A standing rider's knee rests on a pad, and this part carries the pad's bracket from the frame.

Datum: the point where the part's axis meets the frame beam. The beam is solid steel, 40 mm high and 30 mm deep, with a vertical rear face. The axis runs rearward and rises 8°. The bracket is a steel plate, 66 mm wide, 55 mm high and 5 mm thick. It sits square to the axis, 67 mm from the datum.

The knee pushes with 1,000 N towards the beam, up to 80 mm off the axis. The bracket must not turn about the axis. Riders see the part and staff wipe it down. It has to come off with hand tools when a pad is damaged. Two per machine, 1,200 a year.

The part is pushed along its axis and bent by the offset, and a plain round bar carries both. I saw S355 bar of 28 mm diameter with one end square for the bracket and the other slanted 8°. The slant makes the angle, and the beam's face stays flat.

Two 6.6 mm holes run right through, 14 mm apart, for long M6 screws from the bracket into the beam. The same screws clamp all three parts, and a pair of them stops the bracket from turning. This sets the diameter: outside each hole 3.7 mm of steel remains, where a 24 mm bar would leave 1.7 mm.

At 80 mm off the axis, 1,000 N bends the bar with 80 N·m. The drilled section has about 1,900 mm³, so that is 42 MPa, with about 2 MPa of compression on top. The bar is powder coated.

CAD program (CadQuery, mm):

```python
"""Knee stub. The origin is the datum; y runs rearward along the part's axis, drawn level here though it rises 8° on the machine, and z points up."""

import math
import cadquery as cq

SIDES = (1, -1)  # upper, lower screw hole
KNEE_TILT = 8
STUB_D = 28
STUB_L = 67
STUB_SCREW = 7

stub = (
    cq.Workplane("XZ", origin=(0, -5, 0))
    .circle(STUB_D / 2)
    .pushPoints([(0, s * STUB_SCREW) for s in SIDES])
    .circle(6.6 / 2)
    .extrude(-(STUB_L + 5))
)

# the waste ahead of the tilted front face
lean = STUB_D * math.tan(math.radians(KNEE_TILT))
waste = (
    cq.Workplane("YZ")
    .polyline([(-lean, -STUB_D), (lean, STUB_D), (-STUB_D, STUB_D), (-STUB_D, -STUB_D)])
    .close()
    .extrude(STUB_D, both=True)
)

result = stub.cut(waste)
```
